- This blade turns on a screw at the tip of a cable cutter's hook and shears cable up to 28 mm across against it.
- Datum: screw axis, handles toward −x; the shear face is z = 0.
- Screw: 7.45 mm shoulder, head 10 mm across.
- The hook's edge is an arc of about 17.8 mm radius round (−22.5, 6.9).
- The blade's outer part runs in a slot 7.0 mm wide, between the hook and a head plate. It enters tip first and must lift two sprung pawls.
- Pawls: teeth at 2.25° pitch, working between radii 48.0 and 48.9 mm. Driving flanks lean 10°, ramps 52°. Five teeth drive with up to 5 kN along the rim; two hold.
- Mesh is needed over about 130° of turn.
- Moment up to 240 Nm. Wet and gritty, oiled weekly.
- Yearly need: 20,000.

Edge and teeth both need hardness, so this blade is 42CrMo4, hardened right through. It is drop-forged with 5° of draft and 1.1 mm of stock on the faces, then milled, broached, hardened and ground.

The rim is 6.8 mm thick, which leaves 0.2 mm in the slot. The web behind it is 5.5 mm, and so is the tip, because the raised rim ends short of it; the thin tip finds the slot easily. The teeth are 1.1 mm deep at a radius of 48.9 mm, with roots rounded to 0.15 mm. Shared evenly, 5 kN puts 1 kN on each driving tooth.

The cutting edge is a chain of concave arcs, so it gathers the cable instead of pushing it out. It is ground to 50°, on the side away from the shear face. The full thickness is kept round the 7.5 mm bore, as a seat for the screw's head. The web also has a hexagonal hole, 8.5 mm across flats.

The slender tip is the weak spot if something hard is caught far out.

The part in CadQuery (millimetres):

```python
"""Moving blade."""

import math
import cadquery as cq


def polar(r, angle, about=(0, 0)):
    return about[0] + r * math.cos(math.radians(angle)), about[1] + r * math.sin(math.radians(angle))


RIM_T = 6.8
WEB_T = 5.5
DRAFT, STOCK, FORGED_R = 5, 1.1, 1.5  # of the forgings
TIP_R, TOOTH_H, PITCH, FLANK, RAMP, GAPS = 48.9, 1.1, 2.25, 10, 52, range(-38, 24)
ROOT_R, ROOT_FILLET, PAWL_R = TIP_R - TOOTH_H, 0.15, TIP_R - 0.9
DRIVE_GAP = 161  # direction of the rear gap in which the drive pawl stands
BLADE_BORE, BOSS_R, SPINE, NECK = 7.5, 7, 22, 212  # SPINE, NECK: slopes of its straight back, and of the edge at the boss
SICKLE = [polar(2, NECK, polar(BOSS_R, NECK - 90)), (-19.6, 9), (-21.5, 25), (-8, 40), (15.5, 43.5)]  # arcs of the edge
SICKLE_BEVEL = [(0, 0.8), (0.03, 5.5), (0.08, 9), (0.18, 11.5), (0.3, 12), (0.42, 12), (0.55, 10), (0.7, 7.5), (0.85, 7.5), (1, 6.5)]  # share of its length, forged width
SICKLE_END, SICKLE_GROUND = 0.955, (0.06, 1)
EDGE_LAND, EDGE_STOCK, EDGE_ANGLE = 1, 0.3, 50  # a forged edge, and the facet ground on it
WEB_R, SPINE_W, BOSS_FLAT, WEB_SLOPE, TIP_STEP = 44, 5.2, -6.3, 35, -14
HEX_AT, HEX_AF, HEX_TURN = (-36.5, -10), 8.5, -8


def arcs(points, heading):
    """The corners (x, y, heading) of a chain of tangent arcs."""
    corners = [(*points[0], heading)]
    for a, b in zip(points, points[1:]):
        heading = 2 * math.degrees(math.atan2(b[1] - a[1], b[0] - a[0])) - heading
        corners.append((*b, heading))
    return corners


def path(corners, inset=0, z=0):
    """A wire of tangent lines and arcs through corners (x, y, heading), moved to its left by the inset."""
    points = [polar(inset, way + 90, (x, y)) for x, y, way in corners]
    edges = []
    for corner, a, b in zip(corners, points, points[1:]):
        way = corner[2]
        bend = math.remainder(math.degrees(math.atan2(b[1] - a[1], b[0] - a[0])) - way, 360)
        start, end = cq.Vector(*a, z), cq.Vector(*b, z)
        if abs(bend) < 1e-6:
            edges.append(cq.Edge.makeLine(start, end))
        else:
            middle = polar(math.dist(a, b) / 2 / math.cos(math.radians(bend / 2)), way + bend / 2, a)
            edges.append(cq.Edge.makeThreePointArc(start, cq.Vector(*middle, z), end))
    return cq.Wire.assembleEdges(edges)


def prism(corners, z0, z1, angle):
    """A smooth outline drawn out from z0 to z1, narrowing by a draft angle."""
    loop = [*corners, corners[0]]
    inset = (z1 - z0) * math.tan(math.radians(angle))
    return cq.Workplane(obj=cq.Solid.makeLoft([path(loop, 0, z0), path(loop, inset, z1)], True))


def rim_round(rim, slope, height, r, end):
    """The corners of a round between a straight side and the rim: on the side, and on the rim."""
    along = end * math.sqrt((rim - r) ** 2 - (height + r) ** 2)
    angle = slope + math.degrees(math.atan2(height + r, along))
    return [(*polar(along, slope, polar(height, slope + 90)), slope), (*polar(rim, angle), angle + 90)]


SICKLE_CORNERS = arcs(SICKLE, NECK)
SICKLE_EDGE = path(SICKLE_CORNERS)


def beside(edge, t, distance, z=0):
    way = edge.tangentAt(t)
    return edge.positionAt(t) + cq.Vector(-way.y * distance, way.x * distance, z)


def forged_bevel(edge, widths, top):
    """The room over a bevel that rises from the land of an edge to the height top."""
    rims = []
    for share in (-0.1, 1.04):
        z = EDGE_LAND + share * (top - EDGE_LAND)
        points = [beside(edge, t, w * share, z) for t, w in widths]
        across = cq.Wire.makePolygon([points[-1], beside(edge, 1, -4, z), beside(edge, 0, -4, z), points[0]])
        spline = cq.Edge.makeSpline(points, parameters=[t for t, _ in widths])
        rims.append(cq.Wire.assembleEdges([spline, *across.Edges()]))
    return cq.Solid.makeLoft(rims, True)


def ground_facet():
    """What the wheel takes off the forged edge."""
    run, rise = polar(8, EDGE_ANGLE)
    t = SICKLE_GROUND[0]
    corners = [beside(SICKLE_EDGE, t, EDGE_STOCK + k * run, h * rise) for k, h in ((-0.3, -0.3), (1, 1), (-0.3, 1))]
    start, way = SICKLE_EDGE.positionAt(t), SICKLE_EDGE.tangentAt(t)
    ground = path([(start.x, start.y, math.degrees(math.atan2(way.y, way.x))), *SICKLE_CORNERS[1:]])
    return cq.Solid.sweep(cq.Wire.makePolygon(corners, close=True), [], ground)


def gap(angle, bottom, top):
    """The corners of a gap of the rim between two radii: down its ramp, and up its flank."""
    corners = [polar(r, angle + math.degrees((r - ROOT_R) * math.tan(math.radians(lean)) / r)) for r, lean in ((top, RAMP), (bottom, RAMP), (bottom, -FLANK), (top, -FLANK))]
    return list(dict.fromkeys(corners))


def tip_round(x, r):
    """The corners of the round between the sickle edge and the end of the blade at x."""
    (*at, way), (*_, last) = SICKLE_CORNERS[-2:]
    bow = math.dist(SICKLE[-2], SICKLE[-1]) / 2 / math.sin(math.radians((way - last) / 2))
    centre = polar(bow, way - 90, at)
    angle = math.degrees(math.acos((x - r - centre[0]) / (bow + r)))
    return [(*polar(bow, angle, centre), angle - 90), (x, polar(bow + r, angle, centre)[1], 90)]


def moving_blade_forging():
    rim, top = TIP_R + STOCK, RIM_T + STOCK
    tip = SICKLE_EDGE.positionAt(SICKLE_END).x
    plan = [
        (*polar(BOSS_R, SPINE - 90), SPINE),
        (*polar(BOSS_R, NECK - 90), NECK),
        *SICKLE_CORNERS[:-1],
        *tip_round(tip, 2.2),
        *rim_round(rim, 90, -tip, 2.2, 1),
        *rim_round(rim, SPINE, -BOSS_R, 2.2, -1)[::-1],
    ]
    forging = prism(plan, 0, top, DRAFT).faces(">Z").edges().fillet(FORGED_R)

    back, slope = SPINE_W - BOSS_R, math.radians(SPINE)
    x = BOSS_FLAT - FORGED_R
    y = (back + FORGED_R + x * math.sin(slope)) / math.cos(slope)
    web = [
        (*polar(FORGED_R, SPINE - 90, (x, y)), SPINE),
        (BOSS_FLAT, y, 90),
        *rim_round(WEB_R, 90, -BOSS_FLAT, FORGED_R, 1),
        *rim_round(WEB_R, SPINE, back, FORGED_R, -1)[::-1],
    ]
    recess = prism(web, WEB_T, top + 1, -WEB_SLOPE).faces("<Z").edges().fillet(2)

    # the raised rim ends short of the tip
    step = (
        cq.Workplane("XZ", origin=(0, rim, 0))
        .polyline([(TIP_STEP - 2, top + 1), (TIP_STEP + 0.5, WEB_T), (rim, WEB_T), (rim, top + 1)])
        .close()
        .extrude(rim / 2, both=True)
        .edges(cq.selectors.NearestToPointSelector((TIP_STEP + 0.5, rim, WEB_T)))
        .fillet(2)
    )
    return forging.cut(recess).cut(step).cut(forged_bevel(SICKLE_EDGE, SICKLE_BEVEL, top))


def rim_gaps():
    """What the teeth leave free, out to well beyond the rim."""
    angles = [DRIVE_GAP + k * PITCH for k in GAPS]
    points = [p for a in angles[::-1] for p in gap(a, ROOT_R, TIP_R)] + [polar(TIP_R + 12, a) for a in angles[::6]]
    return (
        cq.Workplane("XY")
        .polyline(points)
        .close()
        .extrude(RIM_T)
        .edges("|Z")
        .filter(lambda e: math.hypot(e.Center().x, e.Center().y) < PAWL_R)
        .fillet(ROOT_FILLET)
    )


above = cq.Workplane("XY", origin=(0, 0, RIM_T)).box(4 * TIP_R, 4 * TIP_R, 5, centered=(True, True, False))
bore = cq.Workplane("XY").circle(BLADE_BORE / 2).extrude(RIM_T)
hexagon = (
    cq.Workplane("XY", origin=(*HEX_AT, 0))
    .transformed(rotate=(0, 0, HEX_TURN))
    .polygon(6, 2 * HEX_AF / math.sqrt(3))
    .extrude(RIM_T)
    .edges("|Z")
    .fillet(0.6)
)

result = (
    moving_blade_forging()
    .cut(above)
    .cut(rim_gaps())
    .cut(bore)
    .cut(hexagon)
    .cut(ground_facet())
)
```
